The most heavily loaded pinion of a robot servo drives a 44-tooth output wheel (module 0.4, profile shift -0.6) that is 11.2 mm away and lies from z = 6.1 to 10.4. It turns in two bronze bushes of 2.5 mm bore, from z = 0 to 2.1 and from z = 13.2 to 15.3; a loose gear with the same bore runs about its axis from z = 2.15 to 5.55, and a wheel with a 1.9 mm web at z = 10.7 to 12.6 drives it. At a brief stall the output teeth push with 445 N and the driving wheel with 145 N the same way, centred at z = 11.85; steady work is a third of that, in grease, and 15,000 are wanted a year.

The two forces add, so the upper journal takes about 359 N and the lower 231 N. I make pinion and pin one piece of 16MnCr5: there is no bore to weaken it or to move in the quench.

The pin is Ø2.48. The upper journal bends to about 280 MPa. The lower pin is worse, because the loose gear keeps its shoulder 4.55 mm from the middle of the bush: 231 × 4.55 / 1.5 = 700 MPa at stall. Both roots are rounded to R0.25.

Twelve teeth of module 0.4, shifted by +0.6, run 4.9 mm and overlap the output wheel at both ends. Above them they continue as a Ø5.4 stub, 1.9 long, for the wheel's toothed hole, since a hob needs a free run-out. A Ø4.2 hub meets the upper bush, and a Ø3.7 collar keeps the loose gear off these teeth.

It is turned from both ends, hobbed through and case-hardened; then pin, stub and journal are ground in one holding.

The model, in FreeCAD:

```python
"""Third pinion."""

import math
import FreeCAD as App
import Part
from FreeCAD import Vector

LEAD_IN = 0.3  # chamfer on the pin's lower end
PRESSURE_ANGLE = 20
BACKLASH = 0.02
MODULE, TEETH, SHIFT = 0.4, 12, 0.6
TOPPING = 0.1  # modules turned off the tips, to leave them a land
PINION_BREAK = 0.1
DECK_Z = 28.4
CEILING_Z = 40.3
PIN_PLAY = 0.02
PIN_CHAMFER = 0.15
CENTRE_BORE = 2.5  # the centre pin carries both last meshes, and under the third pinion the first gear runs on it
CENTRE_PIN_D = CENTRE_BORE - PIN_PLAY
PIN_FILLET, COLLAR_D, COLLAR_T = 0.25, 3.7, 0.2  # the collar keeps the two centre pinions' teeth apart
BUSH_L = 1.7
BUSH_FLANGE_T = 0.4
END_FLOAT = 0.05  # at each end of a gear
JOURNAL_L = BUSH_L + BUSH_FLANGE_T + END_FLOAT
THIRD_STUB_D = 5.4  # over the tips
STUB_LEAD = 0.2
FIRST_Z = DECK_Z + BUSH_FLANGE_T + END_FLOAT
FIRST_WHEEL_T, FIRST_PINION_L = 1, 2.4
CENTRE_PIN_Z = FIRST_Z - JOURNAL_L
COLLAR_Z = FIRST_Z + FIRST_WHEEL_T + FIRST_PINION_L + END_FLOAT
THIRD_Z = COLLAR_Z + COLLAR_T
GEARS_TOP = CEILING_Z - BUSH_FLANGE_T - END_FLOAT
THIRD_WHEEL_Z = 37.4
THIRD_WHEEL_T = 2.3
THIRD_RECESS = 0.4
THIRD_HUB_D = 4.2  # thrust face above the stub

TIP_D = MODULE * (TEETH + 2 + 2 * (SHIFT - TOPPING))
ROOT_D = MODULE * (TEETH - 2.5 + 2 * SHIFT)


def mouth(part, d, z):
    """The round edges of diameter d at height z."""
    return [e for e in part.Edges if abs(e.Length - math.pi * d) < 1e-6 and abs(e.CenterOfMass.z - z) < 1e-6]


def tooth_points(inside_d, outside_d):
    """For each tooth the points of its two involute flanks between two diameters, in order round the gear; a tooth stands on +x."""
    involute = lambda a: math.tan(a) - a
    pressure, pitch_r = math.radians(PRESSURE_ANGLE), MODULE * TEETH / 2
    base_r = pitch_r * math.cos(pressure)
    thickness = MODULE * (math.pi / 2 + 2 * SHIFT * math.tan(pressure)) - BACKLASH
    half = lambda r: thickness / (2 * pitch_r) + involute(pressure) - involute(math.acos(min(1, base_r / r)))
    flank = [(inside_d + (outside_d - inside_d) * k / 4) / 2 for k in range(5)]
    polar = lambda r, a: Vector(r * math.cos(a), r * math.sin(a), 0)
    return [([polar(r, a - half(r)) for r in flank], [polar(r, a + half(r)) for r in reversed(flank)])
            for a in (2 * math.pi * k / TEETH for k in range(TEETH))]


def arc_about_axis(start, end):
    middle = (start + end).normalize() * start.Length
    return Part.Arc(start, middle, end)


def gear_outline():
    """It reaches just past the tips, which are the blank's."""
    teeth = tooth_points(ROOT_D, TIP_D + 0.02)
    arcs = []
    for (rising, falling), (following, _) in zip(teeth, teeth[1:] + teeth[:1]):
        arcs += [
            Part.Arc(*rising[:3]),
            Part.Arc(*rising[2:]),
            arc_about_axis(rising[-1], falling[0]),
            Part.Arc(*falling[:3]),
            Part.Arc(*falling[2:]),
            arc_about_axis(falling[-1], following[0]),
        ]
    return Part.Face(Part.Wire([arc.toShape() for arc in arcs]))


def turned(profile):
    """The section (r, z) of a turned piece, revolved about z."""
    points = [Vector(r, 0, z) for r, z in profile]
    section = Part.Face(Part.makePolygon(points + points[:1]))
    return section.revolve(Vector(0, 0, 0), Vector(0, 0, 1), 360)


def third_pinion_profile():
    """From the lower end of the centre pin up: pin, collar, teeth, stub, hub and journal."""
    pin, collar, tip, stub, hub = (d / 2 for d in (CENTRE_PIN_D, COLLAR_D, TIP_D, THIRD_STUB_D, THIRD_HUB_D))
    stub_top, end = THIRD_WHEEL_Z + THIRD_WHEEL_T - THIRD_RECESS, GEARS_TOP + JOURNAL_L
    points = [(0, CENTRE_PIN_Z), (pin - LEAD_IN, CENTRE_PIN_Z), (pin, CENTRE_PIN_Z + LEAD_IN), (pin, COLLAR_Z), (collar, COLLAR_Z), (collar, THIRD_Z),
              (tip - PINION_BREAK, THIRD_Z), (tip, THIRD_Z + PINION_BREAK), (tip, THIRD_WHEEL_Z),
              (stub, THIRD_WHEEL_Z), (stub, stub_top - STUB_LEAD), (stub - STUB_LEAD, stub_top), (hub, stub_top), (hub, GEARS_TOP),
              (pin, GEARS_TOP), (pin, end - PIN_CHAMFER), (pin - PIN_CHAMFER, end), (0, end)]
    return [(r, z - CENTRE_PIN_Z) for r, z in points]


profile = third_pinion_profile()
height = max(z for _, z in profile)

blank = turned(profile)
for z in (COLLAR_Z, GEARS_TOP):
    blank = blank.makeFillet(PIN_FILLET, mouth(blank, CENTRE_PIN_D, z - CENTRE_PIN_Z))
# the seam of the turned faces lies in a gap between two teeth
blank = blank.rotated(Vector(0, 0, 0), Vector(0, 0, 1), 180 / TEETH)

result = blank.common(gear_outline().extrude(Vector(0, 0, height)))
Part.show(result)
```
